Inductive switches tell a small robot when a slide nears its end, but its moving blocks are aluminium, which these switches don't detect at the working gap. Design the target that they look at. It sits on a block's end face, 48 mm wide, where a 28 mm bushing sticks out with a 33 mm circlip round it. Measured from the bushing's axis, the block has M3 threads 21 mm towards its base and 9 mm to either side, and a carriage plate lies 26 mm away on that side. The switch has an 8 mm face, centred 15 mm towards the base and 15 mm to the left or right. The gap at the end of travel is 1.5 mm. 300 a year.

The switch needs steel in front of its whole face, on whichever side it happens to be. A symmetrical horseshoe does that with one part, and it fits either end of a block.

It is laser-cut from 2 mm DC01 sheet, flat, with no bends. The opening is 34 mm across and clears the circlip by 0.5 mm. The switch's centre lies 21.2 mm from the axis, so the nearest edge of its face is at 17.2 mm, just outside the opening.

The flag is as wide as the block, 48 mm, and stops 0.5 mm short of the carriage plate. Its open side lets the bushing's circlip sit free. Two 3.4 mm holes take M3 screws, and the corners are rounded by 1 mm.

CAD program (CadQuery, mm):

```python
"""Switch flag. A steel horseshoe round the bushing's circlip: the switches do not see aluminium so far off."""

import math

import cadquery as cq

CLEARANCE = {3: 3.4, 4: 4.5, 5: 5.5, 6: 6.6, 8: 9}
BLOCK_W = 48
BLOCK_BASE = 26
FLAG_T = 2
FLAG_BORE = 34
FLAG_TIPS = -8
FLAG_HOLES = [(21, -9), (21, 9)]

tip_y = math.sqrt((FLAG_BORE / 2) ** 2 - FLAG_TIPS**2)  # where the bore runs out at the tips

result = (
    cq.Workplane("XY")
    .moveTo(FLAG_TIPS, tip_y)
    .lineTo(FLAG_TIPS, BLOCK_W / 2)
    .lineTo(BLOCK_BASE - 0.5, BLOCK_W / 2)
    .lineTo(BLOCK_BASE - 0.5, -BLOCK_W / 2)
    .lineTo(FLAG_TIPS, -BLOCK_W / 2)
    .lineTo(FLAG_TIPS, -tip_y)
    .threePointArc((FLAG_BORE / 2, 0), (FLAG_TIPS, tip_y))
    .close()
    .extrude(FLAG_T)
    .edges("|Z")
    .fillet(1)
    .faces(">Z")
    .workplane(origin=(0, 0, 0))
    .pushPoints(FLAG_HOLES)
    .hole(CLEARANCE[3])
)
```
